- On a vacuum hand, one ejector port must serve the two suction cups at the far end. This part splits the line.
- Datum: the top of the hand's beam, at the left corner of its near end; x across, y along, z up.
- The beam is 58 mm wide and 8 mm thick, ends at y = 330, and takes M4 threads.
- The ejector's M5 port looks along +y from y = 262, at x = 29, z = 7. A short straight hose joins it.
- The cups stand to both sides of the beam, 10 mm short of its far end; their 4 mm hoses come round that end and need M5 push-in fittings, 8 mm across flats.
- Vacuum down to 1 bar below atmosphere; light and airtight.
- 600 a year.

One cross drilling can join all three ports, so a plain block is enough: 50 × 18 × 14 mm, sawn from 6061 flat bar, then drilled and tapped.

The inlet faces the ejector at the same height and in line with its port, so the hose between them is straight. The two outlets are on the opposite face, 12 mm apart, which leaves room for 8 mm hexagons, with the inlet midway between them.

A 5 mm gallery runs in from one end, 32 mm deep, and meets the drillings of all three ports. Its mouth is tapped M6 for a plug. Almost 4 mm of metal stays between the gallery and the nearer screw hole, so the screws stay out of the vacuum.

Both M4 holes are at the closed end, set diagonally.

CAD program (CadQuery, mm):

```python
"""Manifold.

The axes run as in the brief, but the origin does not lie on its datum: that corner of the beam is at x = 4, y = -40, z = -66 here.
"""

import cadquery as cq

PITCH = {3: 0.5, 4: 0.7, 5: 0.8, 6: 1.0, 8: 1.25, 10: 1.5, 12: 1.75, 14: 1.5}  # M14 is the fine thread of DIN 906 plugs
TAP_DRILL = {3: 2.5, 4: 3.3, 5: 4.2, 6: 5.0, 8: 6.8, 10: 8.5, 12: 10.2, 14: 12.5}
CLEAR = {3: 3.4, 4: 4.5, 5: 5.5, 6: 6.6, 8: 9, 10: 11, 12: 13}
BEAM_Z = -66
FRONT_PORT = [(33, -59)]
MANIFOLD, MANIFOLD_H, MANIFOLD_SCREWS, MANIFOLD_PORTS = (5, 55, 270, 288), 14, [(10, 275), (17, 283)], [(27, -59), (39, -59)]
MANIFOLD_GALLERY = [(279, -59)]


def turned(profile):
    """Revolves (r, z) corners about z."""
    return cq.Workplane("XZ").polyline(profile).close().revolve(360, (0, 0, 0), (0, 1, 0))


def tapped_hole(size, depth, drilled=None):
    """What a tapped hole takes away, with its mouth on z = 0; the tap drill goes `drilled` deep."""
    r, pilot = size / 2, TAP_DRILL[size] / 2
    end = -(drilled or depth + 2 * PITCH[size])
    return turned([(0, end - 0.6 * pilot), (pilot, end), (pilot, -depth), (r, -depth), (r, 0), (0, 0)])


x0, x1, y0, y1 = MANIFOLD
low = BEAM_Z
high = BEAM_Z + MANIFOLD_H

bar = cq.Workplane("XY").box(x1 - x0, y1 - y0, high - low, centered=False).translate((x0, y0, low))

# screw holes
bar = bar.copyWorkplane(cq.Workplane("XY", origin=(0, 0, high))).pushPoints(MANIFOLD_SCREWS).hole(CLEAR[4])

# outlets
outlet = tapped_hole(5, 5.5).rotate((0, 0, 0), (1, 0, 0), -90)
for x, z in MANIFOLD_PORTS:
    bar = bar.cut(outlet.translate((x, y1, z)))

# inlet
inlet = tapped_hole(5, 5.5).rotate((0, 0, 0), (1, 0, 0), 90)
for x, z in FRONT_PORT:
    bar = bar.cut(inlet.translate((x, y0, z)))

# gallery, with its plug thread
gallery = tapped_hole(6, 8, drilled=32).rotate((0, 0, 0), (0, 1, 0), 90)
for y, z in MANIFOLD_GALLERY:
    bar = bar.cut(gallery.translate((x1, y, z)))

result = bar
```
